Design the insulation between the copper and the steel in one slot of a stepper motor's stator, for a 60 V supply and a winding at about 103 °C; the yearly need is 160,000. The slot is 84 mm long and lies between two poles 11 mm wide and 45° apart; from the motor's axis it runs from 26.9 mm out to a yoke of flats, which lie at 36.5 mm on the poles' middle lines and meet at 39.5 mm in the slot's middle, with 0.8 mm corner radii and a 2.5 mm mouth through which a winding needle passes. At each end sits a moulded cap with a 1.2 mm plate, which is open along the poles but covers the slot's outer 1.3 mm along the yoke and sends a short tongue down inside it.

Every tenth of a millimetre here is taken from the copper, so I want a film and not a moulded wall. Polyester of 0.25 mm stands the 103 °C with margin to class B's 130. It is cut on a steel-rule die, which is cheap to make, and folded over a warm form to the slot's shape.

The weak place is the sharp end of the stack, where the wire turns over the pole. Along the poles the film therefore stands 1 mm proud at both ends, into the open part of the caps' plates. Along the yoke the plate would crush it, so there it ends 0.3 mm short of the steel.

At the slot's mouth the film is open by 3 mm, wider than the steel's 2.5, so the needle does not catch its edge. The lips beside the opening still cover the back of the pole shoes.

The part in FreeCAD (millimetres):

```python
"""Slot liner. Folded film that lines one slot, whose middle lies along X; z = 0 is the stack's middle. Its ears reach into the insulators' plates."""

import FreeCAD as App
import Part
from FreeCAD import Vector
from math import cos, radians, sin, tan

FRAME = 86
SHEET, STATOR_SHEETS = 0.5, 168
STACK = SHEET * STATOR_SHEETS
POLES = 8
POLE_W = 11
YOKE = 36.5
SHOE = 26.9
POLE_PITCH = 360 / POLES
LINER_T, LINER_R, LINER_MOUTH = 0.25, 0.6, 3  # class B polyester film
LINER_EAR, LINER_BACK, LINER_NOTCH = 1, 0.3, 1.4  # it stands proud along the poles, and ends short along the yoke


def turned(point, angle):
    x, y = point
    return x * cos(radians(angle)) - y * sin(radians(angle)), x * sin(radians(angle)) + y * cos(radians(angle))


def prism(corners, z, height):
    """An upright prism on (x, y) corners."""
    points = [Vector(x, y, z) for x, y in corners]
    return Part.Face(Part.makePolygon(points + points[:1])).extrude(Vector(0, 0, height))


def rounded(corners, radius, z, height):
    """A prism with its upright edges rounded."""
    body = prism(corners, z, height)
    return body.makeFillet(radius, [e for e in body.Edges if e.BoundBox.ZLength > height / 2])


def octagon(across, z, height):
    """A prism with a corner on X."""
    corner = (across / cos(radians(POLE_PITCH / 2)), 0)
    return prism([turned(corner, k * POLE_PITCH) for k in range(POLES)], z, height)


def slot_corners(back=0):
    """The winding space between two poles, its middle along X."""
    half = radians(POLE_PITCH / 2)
    shoe, pole, yoke = SHOE + back, POLE_W / 2 + back, YOKE - back
    side = [(shoe, pole / cos(half) - shoe * tan(half)), turned((yoke, pole), -POLE_PITCH / 2)]
    return [*side, (yoke / cos(half), 0), *((x, -y) for x, y in reversed(side))]


bottom = -STACK / 2 - LINER_EAR
length = STACK + 2 * LINER_EAR

liner = rounded(slot_corners(), LINER_R + LINER_T, bottom, length)
liner = liner.cut(rounded(slot_corners(LINER_T), LINER_R, bottom, length))
liner = liner.cut(Part.makeBox(LINER_MOUTH, LINER_MOUTH, length,
                               Vector(SHOE - LINER_MOUTH / 2, -LINER_MOUTH / 2, bottom)))

notch = LINER_BACK + LINER_EAR
for z in (STACK / 2 - LINER_BACK, bottom):
    ring = Part.makeCylinder(FRAME / 2, notch, Vector(0, 0, z))
    liner = liner.cut(ring.cut(octagon(YOKE - LINER_NOTCH, z, notch)))

result = liner.removeSplitter()
Part.show(result)
```
